- Covers the controller and its wiring on a micro quadcopter, and carries up to 5 g of the pilot's additions.
- Datum: centre of four hexagonal pillars, 5.5 mm across flats and threaded M3, at x ±12.5, y ±16.5 mm. x points aft. The cover rests on their ends and must come off for service.
- Below it: a board 33.5 × 25 mm, centred at x −0.6, with lead loops that reach y ±16.
- In front, a camera mount stands at x −21.6.
- Propellers 57 mm across turn above the cover's level, about axes at x −46.6 and 44.4, y ±39. Keep at least 5 mm outside their discs in plan.
- Crash load: 10 N on the middle.
- Dry use, 5 to 35 °C. 50 a year.

A flat cover on four pillars needs only a plate. At 50 a year it is printed flat in ABS, and its four 3.2 mm holes are then drilled to size for M3 screws.

It measures 36.6 × 47 mm. That covers the whole board, reaches over the lead loops and stops 3.3 mm short of the camera mount.

Square corners would come within 2 mm of the rear propeller discs. Corners of R14 stay 7 mm clear and still leave 1.6 mm of wall outside each hole.

The thickness is 1.6 mm. Taken as a beam across the 33 mm between pillars, 10 N on the middle gives 10 × 33 / 4 = 83 N·mm on a section modulus of 15.6 mm³, or 5 MPa. The plate weighs about 2.5 g. The top edge is rounded to 0.6 mm and the lower one has a 0.3 mm chamfer.

The model, in OpenSCAD:

```openscad
// Top plate. The centre of the four pillars is at x 1.1, y 0; the underside is at z 0.

$fn = 96;

PLATE_X = 1.1;
PLATE_L = 36.6;
PLATE_W = 47;
PLATE_R = 14;
EDGE_BREAK = 0.3;
TOP_T = 1.6;
TOP_EDGE_R = 0.6;
SCREW_PITCH_X = 25;
SCREW_PITCH_Y = 33;
SCREW_PLACES = [for (i = [-1, 1], j = [-1, 1]) [PLATE_X + i * SCREW_PITCH_X / 2, j * SCREW_PITCH_Y / 2]];
SCREW_HOLE_D = 3.2;

eps = 0.01;

// One round corner, with the chamfer below and the fillet on top
module corner() {
    rotate_extrude()
        polygon(concat(
            [[0, 0], [PLATE_R - EDGE_BREAK, 0], [PLATE_R, EDGE_BREAK]],
            [for (a = [0 : 7.5 : 90])
                [PLATE_R - TOP_EDGE_R + TOP_EDGE_R * cos(a), TOP_T - TOP_EDGE_R + TOP_EDGE_R * sin(a)]],
            [[0, TOP_T]]
        ));
}

module plate() {
    difference() {
        translate([PLATE_X, 0, 0])
            hull()
                for (i = [-1, 1], j = [-1, 1])
                    translate([i * (PLATE_L / 2 - PLATE_R), j * (PLATE_W / 2 - PLATE_R), 0])
                        corner();
        for (p = SCREW_PLACES)
            translate([p[0], p[1], -eps])
                cylinder(d = SCREW_HOLE_D, h = TOP_T + 2 * eps);
    }
}

plate();
```
